On each side of a press brake, a tall steel bow carries the scale that measures the ram's position. The bow stands on the bed and is slender sideways, so it has to be steadied against the side frame without being tied to it.
- Bow: steel plate 20 mm thick, running parallel to the frame's outer face with a gap of 5 mm. Its upper edge is level here.
- Frame: a tapped M10 hole, 15 mm above that edge.
- Hold the bow sideways in both directions, with about 0.2 mm of play in all.
- Leave it free up and down and along its length. The frame stretches at every stroke, and none of that may reach the scale.
- The bow is already in place when this part is fitted from above.
- No lubrication.
- Forces are small, only vibration.
- 40 a year.

A round spool does this with one groove. The groove is 20.2 wide for the 20 mm bow and starts 4.9 from the frame, so it leaves 0.1 mm on each side. Its flanges hold the bow both ways.

The neck is 20 in diameter. With its axis 15 above the bow's edge, it stays 5 mm clear of it, so the frame can stretch without pushing on the bow. The flanges are 60 in diameter and reach 15 mm down over the bow's sides.

Because the groove runs all round, the spool can be lowered over the edge and screwed on at any angle. Only its thinner flange, 4.9 thick, must face the frame: the other is 6.9 and doesn't fit the gap of 5. An 11 mm bore takes the M10 screw and still leaves 4.5 mm of wall in the neck. The whole is 32 long.

Brass slides on the steel bow without grease and doesn't seize. C360 also cuts freely, so the spool is drilled, grooved and parted off from bar in one lathe set-up.

The model, in build123d:

```python
"""Bow steady."""

from functools import cache
from build123d import *

CUT = Mode.SUBTRACT


def span(size, middle=0):
    """The two ends of a size about its middle."""
    return middle - size / 2, middle + size / 2


CLEARANCE = {3: 3.4, 4: 4.5, 5: 5.5, 6: 6.6, 8: 9, 10: 11, 12: 13.5, 16: 17.5, 20: 22, 24: 26, 30: 33, 36: 39}
FRAME_X, FRAME_T = 1825, 150
FRAME_IN, FRAME_OUT = span(FRAME_T, FRAME_X)
GUIDE_PLAY = 0.1
BOW_X = 1905
BOW_T = 20
STEADY_D = 60
STEADY_NECK = 20
STEADY_L = 32


def outline(corners):
    """A polygon of corners (u, v) or (u, v, radius)."""
    area = sum(a[0] * b[1] - b[0] * a[1] for a, b in zip(corners, [*corners[1:], corners[0]]))
    with BuildSketch() as shape:
        Polygon(*[c[:2] for c in corners[::1 if area > 0 else -1]], align=None)
        for u, v, radius in (c for c in corners if len(c) == 3 and c[2]):
            fillet(shape.vertices().sort_by_distance((u, v, 0))[0], radius)
    return shape.sketch


def turned(corners, place=Location(), mode=Mode.ADD):
    """A half section (radius, z) revolved about the z axis of a place."""
    revolve(place * (Plane.XZ * outline(corners)), Axis.Z.located(place), mode=mode)


def oblong(us, vs, radius=0):
    """The corners of a rectangle."""
    return [(us[0], vs[0], radius), (us[1], vs[0], radius), (us[1], vs[1], radius), (us[0], vs[1], radius)]


STEADY_GROOVE = span(BOW_T + 2 * GUIDE_PLAY, BOW_X + BOW_T / 2 - FRAME_OUT)


@cache
def make_bow_steady():
    """A spool on the frame. Its groove holds the bow's upper arm sideways, and leaves it free in its own plane"""
    with BuildPart() as spool:
        turned(oblong((CLEARANCE[10] / 2, STEADY_D / 2), (0, STEADY_L)))
        turned(oblong((STEADY_NECK / 2, STEADY_D / 2), STEADY_GROOVE), mode=CUT)
    return spool.part


result = make_bow_steady()
```
